One pin design serves two joints of a pump lever, so the yearly need is 8,000. The lever is a painted channel, 18 mm over its outer faces, with 2.5 mm walls and 7 mm holes. A steel piece 12 mm thick stands in the middle. In one joint it has a round 7 mm hole. In the other it has a slot 7.1 mm high, along which the pin slides 2.5 mm on every stroke under load. The worst load is 5.8 kN across the pin, when somebody leans on the lever. The pin must turn freely, stay in place on a building site, and come out for service from one side. Hands pass close to it, so nothing sharp should stand out.

Bending sizes this pin. Each wall takes 2.9 kN, with a lever of 4.75 mm to the load on the middle piece, so the moment is 13.8 N·m. On a 6.85 mm shank that is about 435 MPa, while shear is only 79 MPa.

The slot also rubs the pin under load, so it needs a hard skin over a tough core. It is 16MnCr5, cold headed, case-hardened and then ground. The shank leaves 0.15 mm in the lever's holes.

A low domed head, 9.5 mm across and 2.2 mm high, holds one side without a sharp edge. On the other, a groove 6 mm in diameter takes a standard E-clip that pulls off for service. The groove starts 18.7 mm from the head. That gives 0.7 mm of end play, so paint on the lever cannot clamp the pin.

The model, in CadQuery:

```python
"""Lever pin."""

import cadquery as cq

LEVER_W = 18
LEVER_PIN_D = 7
LEVER_CLIP = (6, 12, 0.7)
LEVER_PIN = [(-2.2, 4, 8), (-1.2, 9.5, 0.6), (0, 9.5), (0, LEVER_PIN_D - 0.15), (LEVER_W + 2.7, LEVER_PIN_D - 0.15), (LEVER_W + 3.1, LEVER_PIN_D - 0.9)]
LEVER_PIN_GROOVE = (LEVER_W + 0.7, LEVER_W + 1.5, LEVER_CLIP[0])


def outline(points):
    """A sketch through (u, v) or (u, v, corner radius)."""
    corners = [p[:2] for p in points]
    sketch = cq.Sketch().polygon([*corners, corners[0]])
    for u, v, *radius in points:
        if radius:
            corner = cq.selectors.NearestToPointSelector((u, v, 0))
            sketch = sketch.reset().vertices(corner).fillet(radius[0])
    return sketch.reset()


def turned(shape):
    """The solid of revolution under a turned shape."""
    points = [(0, shape[0][0]), *[(d / 2, at, *r) for at, d, *r in shape], (0, shape[-1][0])]
    return cq.Workplane("XZ").placeSketch(outline(points)).revolve(360, (0, 0, 0), (0, 1, 0))


def groove(start, end, d):
    return (
        cq.Workplane("XY", origin=(0, 0, start))
        .circle(LEVER_PIN_D)
        .circle(d / 2)
        .extrude(end - start)
    )


result = turned(LEVER_PIN).cut(groove(*LEVER_PIN_GROOVE))
```
